- Job: hatch cover and upper nose of a hand-launched model aeroplane. It opens without tools, carries a 15 g camera taped on top and takes knocks on grass.
- Datum: x forward from the foot of the fuselage's rear joint face, z up from the level sill, y from the middle.
- The rear joint face leans back 39° from upright.
- The outside continues the fuselage. Height over the sill at x 0, 30, 60, 90 and 112: 39, 34.5, 27, 15 and 3.5 mm. Width at the sill: about 55, 54, 49, 39 and 21 mm.
- Hatch opening: 36 mm wide from x 11 to 40, then narrowing. A 7 mm thick deck begins at x 99.
- Sill magnets, 4 × 2 mm, at x 18, y ±21.5; each pair holds 4 N.
- A plate 18 × 8 × 1.5 mm, fixed to this part, lies from x 86.5 to 104.5 with its top 8.7 mm below the sill; its front end hooks under the deck.
- Near the middle, leads and aerial reach some 23 mm above the sill. Behind x 13, plugs stand 7.3 mm above the sill and up to 19.3 mm from the middle; from x 13 to 40, all that rises above the sill keeps within 11 mm.
- 20,000 a year.

It has to be light, survive knocks and lift off by hand, so I mould it in black bead foam, hollow, with walls of about 7 mm. The hollow clears the leads and the aerial.

Bosses from x 13 to 40, with inner faces 12 mm from the middle, give the two magnets solid foam; together they hold 8 N. Below them two keys, 12 × 5 mm and 4 mm deep, drop just inside the 36 mm opening and stop the canopy from sliding sideways.

At the front a boss reaches down 8.7 mm to carry the hook plate. The plate lies 1.7 mm below the deck's underside, so the canopy can tip up about its front end and then draw out aft. The leaning rear face makes this possible: as the rear lifts, it also moves clear of the fuselage. A gap of 0.3 mm along x is left there, which is 0.23 mm square to the face.

The nose would run out to a feather edge on the sill. A pad 1.8 mm deep under it, let into the deck, gives the foam some thickness. But the pad ends at x 116.6, and the fuselage's outline meets the sill only at x 118.7: a lip some 2 mm long ahead of the pad would thin from about 1 mm to nothing, where the beads don't fill the mould. So ahead of x 104 the nose is cut back to the pad's outline, and ends in a blunt edge about 3 mm thick.

That alone leaves the nose only some 16 mm wide at x 112, with a step where the outside should continue the fuselage. I therefore ask the fuselage's designer to mould the missing strip on the deck: from x 104.5 round the nose, about 2 mm wide, 1 to 2 mm high and 0.3 mm clear of the canopy. The 0.5 mm behind its two ends lets the canopy tip. The strip's crest is a corner on solid foam, of about 62° at the nose and 43° near its ends, where the lip would taper at 28° at the nose; it still comes out a little rounded.

The part in build123d (millimetres):

```python
"""Canopy. The brief's datum lies at x 400, z 56 here; the axes point the same ways."""

import math
from bisect import bisect
from functools import cache
from itertools import accumulate
from build123d import *

DRAFT = 1.5
POD = [  # x, keel, widest line, nacelle's widest line, back, half width, nacelle's half width, waist between them
    (232, 19.5, 31, 107, 119, 13.5, 12, 10.5),
    (239, 18, 31, 106.5, 121.5, 15.5, 15.5, 11.5),
    (245, 16, 32, 105.5, 122.5, 17, 17, 9.5),
    (252, 15, 33, 104, 121.5, 18, 17.5, 6),
    (260, 14, 35, 101.5, 119, 19, 17.5, 3.5),
    (272, 13, 38, 97, 115, 20.5, 18, 1.5),
    (290, 11.5, 42, 89, 108.5, 22.5, 19, 0.3),
    (310, 10, 45, 80, 102.5, 24.5, 20.5, 0),
    (335, 9, 47, 70, 98.5, 26, 23.5, 0),
    (365, 8, 48, 60, 97, 27, 26.5, 0),
    (400, 8, 48, 55, 95, 27.5, 27.3, 0),
    (430, 9, 47, 52, 90.5, 27, 27, 0),
    (460, 13, 46, 49, 83, 25, 25, 0),
    (490, 21, 44, 46, 71, 21.5, 21.5, 0),
    (512, 27.5, 43, 44, 59.5, 16.5, 16.5, 0),
    (526, 32.5, 42.5, 43, 52, 11, 11, 0),
    (533, 36.5, 42, 42.5, 47.5, 6.5, 6.5, 0),
    (536, 40, 42, 42.5, 44.5, 2.5, 2.5, 0)]
BOOM_END = 70.5
BOOM = [  # x, keel, widest line, back, half width
    (BOOM_END, 28, 35.5, 45, 6), (80, 25, 35, 45.5, 8.5), (100, 22.5, 34, 45.5, 11.5), (130, 21, 33, 45.5, 13.5), (170, 19, 32, 45, 15),
    (210, 17.5, 31, 44, 16), (226, 17, 31, 44, 16.5), (236, 16.9, 31.5, 46, 16.6), (243, 16.8, 32.5, 52, 16.7),
    (249, 16.9, 34, 62, 16.6), (258, 18, 36, 72, 15)]  # it blends up into the pylon
CHIN = [(430, 13, 26, 38, 12), (455, 10, 25, 40, 17), (480, 10, 26, 42, 16.5), (497, 11.5, 27, 42, 13.5), (515, 13.5, 29, 42, 10), (530, 16, 32, 42, 5)]
PROW = [(515, 0, 13.5), (530.5, 0, 35), (505, -9, 15)]  # three points of the chin's right facet
PROW_FLAT = 1.5  # the ridge is taken back so far
BELLY_SKID = [(378, 11, 14, 17, 4), (385, 5, 12, 19, 10), (395, 1, 11, 20, 13), (407, 0, 11, 20, 13.5), (419, 1.5, 11, 20, 12.5), (429, 7, 13, 19, 9), (435, 12.5, 15, 18, 4)]
TAIL_SKID = [(80, 27, 29, 31, 1.5), (85, 18, 26, 31, 4), (93, 12.5, 24, 31, 5.5), (102, 12, 24, 31, 5.5), (111, 16, 24, 30, 5), (119, 23, 26, 29, 2)]
PORT_TAIL, PORT_MOUTH, PORT_R = (466, -17.5, 27), (496, -13, 27), 4.5  # the cone behind each side intake
PYLON_EDGE = [(243.5, 84), (245.5, 72), (244.5, 58), (239.5, 46.5), (232, 41)]
SILL, CANOPY_FOOT, CANOPY_RAKE, CANOPY_GAP = 56, 400, 39, 0.3  # the canopy's rear face leans back from its foot
WALL = 7  # round the bays
POD_ROOM = (262, 482)
BAY = [(388, 18), (440, 18), (472, 15.5)]  # x and half width of the battery's bay
DECK_X = 499
DECK_T = 7
NOSE_PAD, NOSE_PAD_T = [(505, 12.3), (513, 6.8), (516.6, 0)], 1.8  # under the canopy's thin front end, let into the deck
NOSE_STEP = 504  # ahead of it the canopy keeps to the pad's outline; a strip asked for on the deck is to continue the outside
MAGNET_X, MAGNET_Y, MAGNET_D, MAGNET_H = 418, 21.5, 4, 2  # a pair in each sill, 4 N each
TONGUE_X = 486.5
TONGUE_W = 8
TONGUE_DROP = 1.7
CANOPY_BOSS, CANOPY_KEY = (413, 440, 12), (432, 12, 5, 4)  # from, to, inner face; place, length, width, depth
GLUE = 0.05
THRUST = 10  # the motor's axis rises aft by this angle
HUB = Vector(237, 0, 107)
NACELLE_END = 6  # ahead of the propeller's hub
LEFT = Vector(0, 1, 0)
BOTTOM = (Align.CENTER, Align.CENTER, Align.MIN)


def tan(degrees):
    return math.tan(math.radians(degrees))


def block(x0, x1, y0, y1, z0, z1):
    return Solid.make_box(abs(x1 - x0), abs(y1 - y0), abs(z1 - z0), Plane((min(x0, x1), min(y0, y1), min(z0, z1))))


def prism(points, y0, y1):
    """A side-view outline (x, z), drawn from y0 to y1."""
    return Solid.extrude(Face(Wire.make_polygon([(x, y0, z) for x, z in points])), (0, y1 - y0, 0))


def even(rows, count, measure):
    """Rows at even steps, on curves that pass through the given ones and never overshoot them."""
    steps = [math.dist([a[k] for k in measure], [b[k] for k in measure]) for a, b in zip(rows, rows[1:])]
    rates = [[(v - u) / h for u, v in zip(a, b)] for a, b, h in zip(rows, rows[1:], steps)]
    slopes = [rates[0], *([2 * p * q / (p + q) if p * q > 0 else 0 for p, q in zip(a, b)] for a, b in zip(rates, rates[1:])), rates[-1]]
    out = []
    for i in range(count):
        s, k = i * sum(steps) / (count - 1), 0
        while k < len(steps) - 1 and s > steps[k]:
            s, k = s - steps[k], k + 1
        t, h = s / steps[k], steps[k]
        out.append([(1 + 2 * t) * (1 - t) ** 2 * a + t * (1 - t) ** 2 * h * p + t * t * (3 - 2 * t) * b + t * t * (t - 1) * h * q
                    for a, b, p, q in zip(rows[k], rows[k + 1], slopes[k], slopes[k + 1])])
    return out


MOTOR_AXIS = Vector(-1, 0, tan(THRUST)).normalized()  # aft


def on_motor_axis(ahead):
    """z aft along the shaft, x upward and y across the aircraft, so far ahead of the propeller's hub."""
    return Plane(HUB - MOTOR_AXIS * ahead, x_dir=LEFT.cross(MOTOR_AXIS), z_dir=MOTOR_AXIS)


def frame(x, keel, low, high, back, w, wt, waist, full, count):
    """Points of the right side's outline at x, from the keel to the back, at even steps."""
    lean, turns = tan(DRAFT), [k * math.pi / 120 for k in range(61)]
    fine = [(w * math.sin(t) ** (2 / full), low - (low - keel - lean * w * math.sin(t)) * abs(math.cos(t)) ** (2 / full)) for t in turns]
    for s in (k / 60 for k in range(1, 60)):
        neck = (1 - math.exp(-(s / 0.2) ** 2)) * (1 - math.exp(-((1 - s) / 0.2) ** 2))
        fine.append((w + (wt - w) * s * s * (3 - 2 * s) - waist * neck, low + (high - low) * s))
    fine += [(wt * math.cos(t), high + (back - high - lean * wt * math.cos(t)) * math.sin(t)) for t in turns]
    fine = [Vector(x, -y, z) for y, z in fine]
    run = [0, *accumulate((b - a).length for a, b in zip(fine, fine[1:]))]
    spots = [(bisect(run, s := run[-1] * k / count) - 1, s) for k in range(1, count)]
    return [fine[0], *(fine[i] + (fine[i + 1] - fine[i]) * ((s - run[i]) / (run[i + 1] - run[i])) for i, s in spots), fine[-1]]


def full_rows(rows):
    return [r if len(r) == 8 else (r[0], r[1], r[2], r[2] + 0.1, r[3], r[4], r[4], 0) for r in rows]


def hull(rows, stations, points, full=2.4, past=0.5):
    """The right half of a body lofted along x. It runs a little past the middle plane, where it is trimmed."""
    wires = []
    for row in even(full_rows(rows), stations, (0, 4, 5, 7)):
        line = [p + LEFT * past * (1 + p.Y / row[5]) for p in frame(*row, full, points)]
        step = (line[1] - line[0]).length
        side = Edge.make_spline(line, [Vector(0, way * step, tan(DRAFT) * step) for way in (-1, 1)], parameters=list(range(points + 1)), scale=False)
        wires.append(Wire([side, Edge.make_line(line[-1], line[0])]))
    return Solid.make_loft(wires)


def hollow(rows, ends):
    """The rows of the room that lies one wall inside a hull, between two values of x."""
    fine, out = even(full_rows(rows), round((rows[-1][0] - rows[0][0]) / 2) + 1, (0,)), []
    for before, r, after in zip(fine, fine[1:], fine[2:]):
        wall = [WALL * math.hypot(1, (b - a) / (after[0] - before[0])) for a, b in zip(before, after)]
        if ends[0] - 1 < r[0] < ends[1] + 1:
            out.append((r[0], r[1] + wall[1], r[2], r[3], r[4] - wall[4], r[5] - wall[5], r[6] - wall[6], 1.15 * r[7] + wall[7] - WALL))
    return out


@cache
def fuselage_skin():
    """Right half of pod, pylon, boom, chin and skids, with the canopy still on it."""
    end = on_motor_axis(NACELLE_END)
    top, foot = (end.from_local_coords((k, -30, 0)) for k in (25, -17))
    edge = [foot, *(Vector(x, -30, z) for x, z in PYLON_EDGE)]
    behind = Wire([Edge.make_line(top, foot), Edge.make_spline(edge), *Wire.make_polygon([edge[-1], (225, -30, edge[-1].Z), (225, -30, top.Z), top], close=False).edges()])
    a, b, c = map(Vector, PROW)
    tail, mouth = Vector(PORT_TAIL), Vector(PORT_MOUTH)
    with BuildPart(mode=Mode.PRIVATE) as chin:
        add(hull(CHIN, 10, 10, 3))
        split(bisect_by=Plane(a, z_dir=(b - a).cross(c - a)), keep=Keep.BOTTOM)
        split(bisect_by=Plane(a, z_dir=LEFT.cross(b - a)).offset(-PROW_FLAT), keep=Keep.BOTTOM)
    with BuildPart() as skin:
        add(hull(POD, 64, 22))
        add(Solid.extrude(Face(behind), (0, 40, 0)), mode=Mode.SUBTRACT)
        add(hull(BOOM, 40, 12, past=0.7))
        add(chin.part)
        add([hull(BELLY_SKID, 12, 10, 2.8, past=0.3), hull(TAIL_SKID, 12, 10, 2.8, past=0.3)])
        add(Solid.make_cone(1.5, PORT_R, (mouth - tail).length, Plane(tail, x_dir=LEFT - (mouth - tail) * (mouth - tail).Y / (mouth - tail).length ** 2, z_dir=mouth - tail)))
        split(bisect_by=Plane.XZ, keep=Keep.TOP)
    return skin.part


@cache
def pod_room():
    return hull(hollow(POD, POD_ROOM), 44, 20, 2.3, past=1)


def canopy_face(z):
    return CANOPY_FOOT - (z - SILL) * tan(CANOPY_RAKE)


def canopy_cut(gap=0.0):
    """All that lies over the sill, from the canopy's rear face to the step in its nose."""
    return prism([(CANOPY_FOOT + gap, SILL), (NOSE_STEP, SILL), (NOSE_STEP, SILL + 70), (canopy_face(SILL + 70) + gap, SILL + 70)], -60, 60)


def nose_pad(play=0.0, rise=0.0):
    """rise: how far it goes on above the sill."""
    side = [Vector(x + play, y + play * (y > 0), SILL - NOSE_PAD_T - play) for x, y in NOSE_PAD]
    front = [*side, *(Vector(p.X, -p.Y, p.Z) for p in side[-2::-1])]
    rear = [Vector(DECK_X - 2 - play, p.Y, p.Z) for p in (front[-1], front[0])]
    return Solid.extrude(Face(Wire([Edge.make_spline(front), *Wire.make_polygon([front[-1], *rear, front[0]], close=False).edges()])), (0, 0, NOSE_PAD_T + 2 * play + rise))


@cache
def canopy_outside():
    """With the pad, whose sides run up to the skin and leave the nose a blunt edge."""
    with BuildPart(mode=Mode.PRIVATE) as bounds:
        add(canopy_cut(CANOPY_GAP))
        add(nose_pad(rise=20))
    with BuildPart() as shell:
        add(fuselage_skin())
        add(bounds.part, mode=Mode.INTERSECT)
        mirror(about=Plane.XZ)
    return shell.part


@cache
def make_canopy():
    boss_from, boss_to, boss_y = CANOPY_BOSS
    key_x, key_l, key_w, key_depth = CANOPY_KEY
    tongue_top = SILL - DECK_T - TONGUE_DROP
    with BuildPart(mode=Mode.PRIVATE) as room:
        add(pod_room())
        add(block(360, POD_ROOM[1] - 4, -40, 0, SILL - 1, 110), mode=Mode.INTERSECT)
        add(block(boss_from, boss_to, -40, -boss_y, SILL - 2, 110), mode=Mode.SUBTRACT)  # leaves a boss for magnet and key
        mirror(about=Plane.XZ)
    with BuildPart() as canopy:
        add(canopy_outside())
        add(room.part, mode=Mode.SUBTRACT)
        with BuildSketch(Plane.XY.offset(tongue_top)):  # boss of the tongue
            with Locations((TONGUE_X + 5.5, 0)):
                RectangleRounded(11, TONGUE_W, 1.5)
        extrude(amount=SILL + 1 - tongue_top, taper=-2)
        with BuildSketch(Plane.XY.offset(SILL)):  # keys inside the sill
            with Locations(*((key_x, side * (BAY[0][1] - 0.2 - key_w / 2)) for side in (-1, 1))):
                RectangleRounded(key_l, key_w, 1)
        extrude(amount=-key_depth, taper=5)
        with Locations((MAGNET_X, -MAGNET_Y, SILL), (MAGNET_X, MAGNET_Y, SILL)):
            Cylinder(MAGNET_D / 2 + GLUE, MAGNET_H + GLUE, align=BOTTOM, mode=Mode.SUBTRACT)
    return canopy.part


result = make_canopy()
```
